Four M8 bolts pass right through a hollow steel crossbar behind a car's dashboard. Two hold the steering column's carrier and two hold the dashboard. Tightening them must not squash the bar.

- Crossbar: square tube, 30 mm outside with 2 mm walls. Each bolt crosses it through the middle of two opposite faces, which can be drilled to suit.
- The carrier sits flat on one face and the dashboard on the opposite one. At its other end each bolt bears on the bar with a nut or head, 13 mm across flats. Nothing may stand proud of either face.
- Clamping force: 15 kN a bolt.
- The joint must not loosen as the steering torque reverses.
- Needed: four a year.

Between its walls the bar is hollow for 26 mm, so a tight bolt would dish them in and then lose its tension. A sleeve round the bolt carries the clamping force from face to face instead.

I saw it from round S235 tube, 30 mm long like the bar. It is welded into holes drilled through both walls and dressed flush.

The bore is 9 mm, the normal clearance for M8. The outside is 14 mm, a little more than the 13 mm across flats, so the nut or head bears on the sleeve and not on the thin wall. The ring between has 90 mm², and 15 kN on it gives 166 MPa, below the steel's 235 MPa yield.

The part in CadQuery (millimetres):

```python
"""Dash crush tube."""

import cadquery as cq

CLEAR = {3: 3.4, 4: 4.5, 5: 5.5, 6: 6.6, 8: 9, 10: 11, 12: 13}  # clearance holes, ISO 273
LIGHT_TUBE = 30
DASH_CRUSH_D = 14

inside = CLEAR[8]
outside = DASH_CRUSH_D

result = (
    cq.Workplane("XY")
    .circle(outside / 2)
    .circle(inside / 2)
    .extrude(LIGHT_TUBE)
)
```
